Two of these carry and drive a 6.8 kg indoor robot; 6,000 are needed a year.

- Datum: the wheel's middle plane; z toward the robot.
- Tyre: a soft tread, moulded directly round this piece. It is 70 mm outside and 20 wide, and needs about 5 mm of depth.
- Shaft: 6 mm steel with two flats 4.5 mm apart, from its end at z = −3 to z = 9. The end is tapped M3.
- The gear case's face is at z = 12; an outer wall is at z = −13.5.
- Load: 33 N on one wheel, and 0.24 N m steady or 0.63 N m at peak, both ways.
- It must come off for service with a screwdriver.

The tyre leaves a rim of 60 mm. I mould the wheel in ABS, to which a TPU tread bonds when it is moulded over. A rib round the rim, 1.5 mm high and 2.4 wide, also locks the tread against sliding sideways.

A 2.4 mm web in the middle plane joins rim and hub, so the mould parts there. Six ribs on the inner side stiffen it.

An M3 screw draws the hub's 2.5 mm end wall against the shaft's end, which fixes the wheel lengthwise. The flats take the torque on 7 mm; beyond that the bore widens as a lead-in.

That grip is the weak spot. At 0.63 N m the flats' edges see about 34 MPa, near the yield of ABS, though steady running gives only 13. The screw's clamping helps, but a life test with reversals must confirm it.

CAD program (CadQuery, mm):

```python
"""Wheel."""

import math
import cadquery as cq

WALL = 2.5
DRAFT = 1
PLAY = 0.2
CLEAR = 3.4
WHEEL_W = 20
TRACK = 230
HUB_D = 60
CASE_X = 103
SHAFT_D = 6
SHAFT_END = -15
WHEEL_SEAT = -3
WHEEL_FLATS = 4.5


def lean(height, angle=DRAFT):
    return abs(height) * math.tan(math.radians(angle))


def flatted(d, across):
    x, y = math.sqrt(d**2 - across**2) / 2, across / 2
    return (
        cq.Workplane("XY")
        .moveTo(-x, -y)
        .lineTo(x, -y)
        .threePointArc((d / 2, 0), (x, y))
        .lineTo(-x, y)
        .threePointArc((-d / 2, 0), (-x, -y))
        .close()
    )


WHEEL_MIDDLE = CASE_X - TRACK / 2
HUB_FACE = SHAFT_END - WHEEL_MIDDLE - WALL  # the screw draws the hub against the shaft's end


def hub_rim():
    r, h = HUB_D / 2, WHEEL_W / 2
    return [(r, -h), (r + 0.2, -1.2), (r + 1.5, -1.2), (r + 1.5, 1.2), (r + 0.2, 1.2), (r, h)]


r, h, seat, floor = HUB_D / 2, WHEEL_W / 2, WHEEL_SEAT - WHEEL_MIDDLE - PLAY, HUB_FACE + WALL
grip = 7  # the flats bear on this length; the rest is a lead-in
mouth = PLAY + 2 * lean(seat - floor - grip)

wheel = (
    cq.Workplane("XZ")
    .polyline([
        (0, HUB_FACE), (5.2, HUB_FACE), (5.3, -1.2), (r - 2.2, -1.2), (r - 2, -h),
        *hub_rim(),
        (r - 2, h), (r - 2.2, 1.2), (5.3, 1.2), (5.1, seat), (0, seat),
    ])
    .close()
    .revolve(360, (0, 0, 0), (0, 1, 0))
)

ribs = (
    cq.Workplane("XY", origin=(0, 0, 1.2))
    .polarArray((4.5 + r - 1) / 2, 0, 360, 6)
    .rect(r - 1 - 4.5, 1.6)
    .extrude(7 - 1.2, taper=DRAFT)
)

bore = flatted(SHAFT_D + 0.04, WHEEL_FLATS + 0.04).extrude(grip).translate((0, 0, floor))
lead_in = (
    flatted(SHAFT_D + mouth, WHEEL_FLATS + mouth)
    .extrude(seat - floor - grip, taper=DRAFT)
    .mirror("XY")
    .translate((0, 0, seat))
)
screw_hole = cq.Workplane("XY", origin=(0, 0, HUB_FACE)).circle(CLEAR / 2).extrude(-HUB_FACE)

result = wheel.union(ribs).cut(bore).cut(lead_in).cut(screw_hole)
```
